A sliding carriage in our treadmill base is kept from turning by two rollers that grip a hardened rail. We need the seat that fixes this rail to the floor frame.

Datum: the rail's middle, at floor level, with y along the rail. The rail is 35 mm wide, 35 mm high and 200 mm long, with four M12 screws from above, 50 mm apart. The rollers' treads reach from 29.5 to 53.5 mm above the floor, and the rail must cover at least 20 mm of that.

The frame offers two upright steel faces, both 40 mm high: a tube's side at x = -80, running past the whole rail, and a 12 mm end plate at y = +106, from x = -80 to +20.

The rollers run up to 50 mm either way from the rail's middle, and push up to 15 kN along x, either way. 25 a year.

The height settles the thickness. To cover 20 mm of the rollers, the rail's top must reach 49.5 mm, so its underside must lie at least 14.5 mm up. A 15 mm plate on the floor gives 20.5 mm of cover, and also 15 mm of thread for the M12 screws.

The plate is S355, laser-cut to 110 x 208 mm. It starts at the tube's face and runs 30 mm past the rail's centre line, so the whole rail is supported. One long edge is welded to the tube and one end to the end plate, and the two together carry the 15 kN into the frame. The rollers press the rail about 40 mm above the floor, 32 mm above the plate's mid-plane, so they also tip the plate with 15 kN x 32 mm = 0.48 kN m. The end plate can hold that alone: the seat's 110 x 15 mm section twists at about 65 MPa, and the end weld, 100 mm long with a 4 mm throat, sees about 82 MPa with the whole 15 kN in shear as well. Both are low for these steels.

The force also turns the plate in plan. With the rollers at y = -50 it acts 156 mm from the end plate: 15 kN x 156 mm = 2.3 kN m, which would put about 350 MPa on the end weld if that held it alone. So the tube must hold this turn. Its weld, 208 mm long with the same throat, then sees about 40 MPa at the end far from the end plate, or 160 N per mm. It must run along the seat's underside too, in the groove at the tube's rounded corner and flush with the floor: from above alone, that load would bend the tube's 3 mm side past yield.

The four holes are drilled and tapped after welding, so the rail's line does not depend on weld shrinkage. The seat stays unpainted under the rail.

CAD program (CadQuery, mm):

```python
"""Reaction seat. About the middle of its rail."""

import cadquery as cq

HOUSING_IN = 770
FLOOR_H, END_PLATE_T = 40, 12
MID_MEMBER = (100, FLOOR_H, 3)
MID_MEMBER_X = 130
REACTION_X = 260
REACTION_Y = 652
REACTION_PITCH = 50
REACTION_SEAT = (110, 208, 15)
MEMBER_L = 2 * (HOUSING_IN - END_PLATE_T)
BRACE_FROM = MID_MEMBER_X + MID_MEMBER[0] / 2
RAIL_SCREWS = [(k - 1.5) * REACTION_PITCH for k in range(4)]


w, length, t = REACTION_SEAT
result = (
    cq.Workplane("XY")
    .box(w, length, t, centered=(True, True, False))
    .edges("|Z")
    .fillet(3)
    .translate((BRACE_FROM + w / 2 - REACTION_X, MEMBER_L / 2 - length / 2 - REACTION_Y, 0))
    .cut(cq.Workplane("XY").pushPoints([(0, y) for y in RAIL_SCREWS]).circle(12 / 2).extrude(t))
)
```
